At the tip of a silo-cleaning arm, an air hose 29 mm thick turns from level to straight down over a sheave, which runs between two of these side plates. Each stands on a 100 mm square end plate and holds the sheave's 20 mm pin 110.5 mm out from it. The sheave's rim has a 95 mm radius, and the hose's outside runs at 109 mm. The hose must not jump off, yet has to lift out when its head is changed. A 12 mm guide rod is fixed along the plate's outside. If the head catches, the pin carries 1.6 kN. Dusty air; 80 a year.

A slack hose could slip off the rim and wedge beside the sheave. The plate therefore has a round end of the rim's own 95 mm radius, and covers it all round.

A lobe on the upper side carries a second pin, 16 mm thick, 120 mm from the sheave's axis. It passes 3 mm outside the hose, and keeps it in the groove. With that pin drawn, the hose lifts out.

The plate is 8 mm 6061-T6. Half of 1.6 kN on a 20 mm pin presses the hole with only 5 MPa; the thickness gives the guide rod and the root something solid to be welded to. The root is 100 mm wide, as wide as the end plate.

Laser cutting gives the outline without tooling. The 20.3 and 16.3 mm pin holes are drilled.

CAD program (build123d, mm):

```python
"""Hanger cheek, drawn flat: y runs out from the end plate, and x points up. It covers the sheave's rim, and its lobe carries the pin that keeps the hose in. With that pin drawn, the hose lifts out."""

from collections import namedtuple
from build123d import *

X, Y, Z = Vector(1, 0, 0), Vector(0, 1, 0), Vector(0, 0, 1)
UP = (Align.CENTER, Align.CENTER, Align.MIN)
G34, G38 = 26.441, 16.662  # ISO 228 G3/4 and G3/8
PITCH = {6: 1, 8: 1.25, 10: 1.5, 12: 1.75, 14: 1.5, 16: 2, 20: 2.5, 25: 1.5, 44: 1.5, 58: 1.5, 60: 2, G34: 1.814, G38: 1.337}
PIN_D = 20
BOOM_PIN_D = 16
PIN_PLAY = 0.3  # takes up what a welding or drilling jig leaves
PLATE_T = 8
HOSE_SHEAVE_R = 94.5
LEG_R = 155
PIVOT_X = LEG_R
STOP_REACH = 70
REACH = 6250
LONG_TUBE = 2300
SHORT_TUBE = 1480
TUBE_GAP = 5
END_PLATE = 100
END_PLATE_T = 10
BOOM_START = STOP_REACH + END_PLATE_T
JOINTS = [BOOM_START + n * (LONG_TUBE + 2 * TUBE_GAP) for n in (1, 2)]
BOOM_END = JOINTS[1] + SHORT_TUBE + 2 * TUBE_GAP
TIP = PIVOT_X + REACH - HOSE_SHEAVE_R
HANGER_CHEEK_R, HANGER_LOBE_R, TIP_KEEPER_R = 95, 18, 120
Drilled = namedtuple("Drilled", "at along d depth tap blind ream sink", defaults=(0, False, False, 0))


def at(origin, along=Z, across=None):
    """A place whose z lies along one way and whose x lies across it."""
    along = Vector(along).normalized()
    across = Vector(across) if across is not None else (Y if abs(along.X) > 0.9 else X)
    return Location(Plane(Vector(origin), x_dir=across - along * across.dot(along), z_dir=along))


def drilled(start, along, d, depth, ream=False):
    return Drilled(Vector(start), Vector(along), d, depth, ream=ream)


def drill(holes):
    """Cuts holes into the part that is being built. A blind thread is drilled three pitches deeper."""
    for h in holes:
        with Locations(at(h.at, h.along)):
            Cylinder((h.tap or h.d) / 2, h.depth, align=UP, mode=Mode.SUBTRACT)
            if h.sink:
                Cone(h.sink / 2, 0, h.sink / 2, align=UP, mode=Mode.SUBTRACT)
            if h.blind:
                full = h.depth + 3 * PITCH.get(h.tap, 0)
                Cylinder(h.d / 2, full, align=UP, mode=Mode.SUBTRACT)
                with Locations((0, 0, full)):
                    Cone(h.d / 2, 0, 0.3 * h.d, align=UP, mode=Mode.SUBTRACT)


HANGER_REACH = TIP - BOOM_END - END_PLATE_T
HANGER_CHEEK_HOLES = [drilled((x, HANGER_REACH, PLATE_T), -Z, d + PIN_PLAY, PLATE_T) for x, d in ((0, PIN_D), (TIP_KEEPER_R, BOOM_PIN_D))]

with BuildPart() as cheek:
    with BuildSketch():
        Rectangle(END_PLATE, HANGER_REACH, align=(Align.CENTER, Align.MIN))
        with Locations((0, HANGER_REACH)):
            Circle(HANGER_CHEEK_R)
        with Locations((TIP_KEEPER_R / 2, HANGER_REACH)):
            SlotCenterToCenter(TIP_KEEPER_R, 2 * HANGER_LOBE_R)
    extrude(amount=PLATE_T)
    drill(HANGER_CHEEK_HOLES)

result = cheek.part
```
